This is the turning end of the robot's wrist: customers bolt their grippers to it. z = 0 is the tool's face, positive upward.

- Tool: ISO 9409-1-31.5-7-M5. That means a 40 mm rim, a 20 mm recess, seven M5 and one 5 mm pin on a 31.5 mm circle.
- Lip seal 45 × 58 × 7, from z = 7.5.
- Crossed roller bearing 35 × 60 × 10, from z = 18; its inner ring may be backed up to 42 mm across.
- Lock nut M35 × 1.5, 8 mm wide, above the bearing.
- Gear cup: seat at z = 36.5, 16 mm bore and 3 mm floor, eight M4 on a 24 mm circle.

The gear drives it with up to 25 N m, and the tool pulls with up to 400 N. It turns at up to 1091°/s. Hoses and cleaning agents reach the tool end. 500 a year.

Everything here sits on one axis, so a single turned piece holds it truest; a separate flange and spindle would add a joint and a leak path. The tool end is washed, and the seal needs a hard track. Stainless 420 gives both, since it can be hardened.

From the tool up, the diameters follow the order of fitting. The 40 mm rim is 4.2 mm long and leads to the 45 mm seal track, which covers the whole seal. The seal is pushed on over the rim, so a cone 3.1 mm long, at 29° to the axis, leads its lip from 41.5 mm up to the track and ends 0.2 mm below the seal. A 0.5 mm chamfer would start at 44 mm, 2.5 mm too wide, and its edge could cut the lip. The program draws the cone's edges sharp: they must be rounded and polished before the seal goes on. It takes its length from the rim: a tool that centres on the rim can reach 4.2 mm up it. A 42 mm shoulder backs the bearing's inner ring. The 35 mm journal is ground together with the track, with a light press fit, and the M35 thread above lets the nut clamp the ring.

On top, a 16 mm pilot 3 mm high centres the gear cup, and eight M4 clamp it. All tapped holes are blind, so no water passes through the flange. The tool's recess is 4 mm deep, its M5 threads 7 mm and its pin hole 6 mm.

The part in CadQuery (millimetres):

```python
"""Tool flange. Here z = 0 lies 49 mm above the tool's face, positive upward: add 49 for the brief's heights."""

import math
import cadquery as cq

FLANGE_Z = -49                   # the tool's face; it is the lowest point
FIT = 0.04                       # half of it comes off the gear cup's pilot
BALL_GRIP = 0.008
LEAD = 0.5                       # lead-in chamfer
PITCH = {3: 0.5, 4: 0.7, 5: 0.8, 6: 1, 8: 1.25, 10: 1.5, 12: 1.75}
FLEX_THREAD = 8


def circle_of(pcd, count, start=0):
    return [(pcd / 2 * math.cos(math.radians(start + 360 * k / count)), pcd / 2 * math.sin(math.radians(start + 360 * k / count))) for k in range(count)]


WRIST_SEAL_D = 45
SEAL_LEAD_D, SEAL_LEAD_L = 41.5, 3.1  # the cone that spreads the seal's lip, from this diameter up to the track; it ends below the seal
CROSS_D, CROSS_WIDTH, CROSS_AT, CROSS_INNER_SHOULDER = 35, 10, -31, 42  # crossed roller bearing
CROSS_END = CROSS_AT + CROSS_WIDTH
WRIST_NUT_D, WRIST_NUT_WIDTH = 35, 8  # KM7
FLEX_Z = CROSS_END + WRIST_NUT_WIDTH + 0.5  # the gear cup's seat; the pilot rises above it
WAVE_BOSS_L, WAVE_BORE = 3, 16
WAVE_CUP_SCREWS = circle_of(24, 8)
# ISO 9409-1-31.5-7-M5
TOOL_RIM_D, TOOL_RIM_L = 40, 4.2
TOOL_RECESS_D, TOOL_RECESS_L = 20, 4
TOOL_HOLES = circle_of(31.5, 8)[1:]
TOOL_THREAD = 7
TOOL_PIN_AT, TOOL_PIN = (15.75, 0), (5, 6)


def tap_drill(d):
    return round(d - PITCH[d] + 0.001, 1)


def drill_depth(d, thread):
    return thread + 2 * PITCH[d]


def tapped(d, thread):
    """A blind tapped hole, from z = 0 downward, with the drill's run-out and point."""
    r, deep = tap_drill(d) / 2, drill_depth(d, thread)
    return (
        cq.Workplane("XZ")
        .polyline([(0, 0), (d / 2, 0), (d / 2, -thread), (r, -thread), (r, -deep), (0, -deep - r * math.tan(math.radians(20)))])
        .close()
        .revolve(360, (0, 0, 0), (0, 1, 0))
    )


rim, recess, track = TOOL_RIM_D / 2, TOOL_RECESS_D / 2, WRIST_SEAL_D / 2
journal, shoulder, thread_at = (CROSS_D + BALL_GRIP) / 2, CROSS_INNER_SHOULDER / 2, CROSS_END - 1
nut = WRIST_NUT_D / 2
pilot, top = (WAVE_BORE - FIT / 2) / 2, FLEX_Z + WAVE_BOSS_L

flange = (
    cq.Workplane("XZ")
    .polyline([
        (0, FLANGE_Z + TOOL_RECESS_L),
        (recess, FLANGE_Z + TOOL_RECESS_L),
        (recess, FLANGE_Z + LEAD),
        (recess + LEAD, FLANGE_Z),
        (rim - LEAD, FLANGE_Z),
        (rim, FLANGE_Z + LEAD),
        (rim, FLANGE_Z + TOOL_RIM_L),
        (SEAL_LEAD_D / 2, FLANGE_Z + TOOL_RIM_L),
        (track, FLANGE_Z + TOOL_RIM_L + SEAL_LEAD_L),
        (track, CROSS_AT - 1.5 - 1),
        (track - 1, CROSS_AT - 1.5),
        (shoulder, CROSS_AT - 1.5),
        (shoulder, CROSS_AT),
        (journal, CROSS_AT),
        (journal, thread_at),
        (nut, thread_at),
        (nut, FLEX_Z - 1),
        (nut - 1, FLEX_Z),
        (pilot, FLEX_Z),
        (pilot, top - LEAD),
        (pilot - LEAD, top),
        (0, top),
    ])
    .close()
    .revolve(360, (0, 0, 0), (0, 1, 0))
)

cup_hole = tapped(4, FLEX_THREAD)
for x, y in WAVE_CUP_SCREWS:
    flange = flange.cut(cup_hole.translate((x, y, FLEX_Z)))

tool_hole = tapped(5, TOOL_THREAD).rotate((0, 0, 0), (1, 0, 0), 180)
for x, y in TOOL_HOLES:
    flange = flange.cut(tool_hole.translate((x, y, FLANGE_Z)))

pin_hole = cq.Workplane("XY", origin=(*TOOL_PIN_AT, FLANGE_Z)).circle(TOOL_PIN[0] / 2).extrude(TOOL_PIN[1])
flange = flange.cut(pin_hole)

result = flange
```
